- Keeps two ball bearings apart inside a small free-running film roller.
- The roller is 46 mm long and bored 28 mm. A 6001 bearing (12 x 28 x 8 mm) sits flush in each end.
- The bearings' inner rings slide on a fixed ground pin of 12 mm. Their shoulders are 17 mm across.
- The part must touch the inner rings only, and must not turn with the roller.
- It carries only the light side push of the film. Nothing clamps the rings together.
- Dry and dusty; it is not seen once fitted.
- 160 a year.

The length follows from the bearings: 46 less two widths of 8 leaves 30 mm. The bore is 12.2 mm, so the sleeve slides over the ground pin without a fit of its own. The outside is 16 mm. That stays under the 17 mm shoulders, so the sleeve cannot rub on seals or outer rings, and leaves 6 mm of air to the turning roller.

Both ends have 0.5 mm chamfers inside and outside. They clear the burrs that would tilt a ring, and still leave a flat contact face 0.9 mm wide. With so little load, strength does not choose the material. Free-cutting steel does, because the piece is drilled, turned and parted off from bar on a lathe.

The part in OpenSCAD (millimetres):

```openscad
// Finger spacer.

$fn = 96;

LEAD_IN = 0.5;
FINGER_ROLLER = [40, 46];                         // diameter, length
FINGER_SPACER = [16, FINGER_ROLLER[1] - 2 * 8];   // diameter, length
BORE = 12.2;

// A piece revolved about Z, with a chamfered through bore and a lead-in at both ends.
module turned(size, bore) {
    outer = size[0] / 2;
    length = size[1];
    r = bore / 2;

    rotate_extrude()
        polygon([
            // outside
            [outer - LEAD_IN, 0],
            [outer, LEAD_IN],
            [outer, length - LEAD_IN],
            [outer - LEAD_IN, length],
            // inside
            [r + LEAD_IN, length],
            [r, length - LEAD_IN],
            [r, LEAD_IN],
            [r + LEAD_IN, 0]
        ]);
}

turned(FINGER_SPACER, BORE);
```
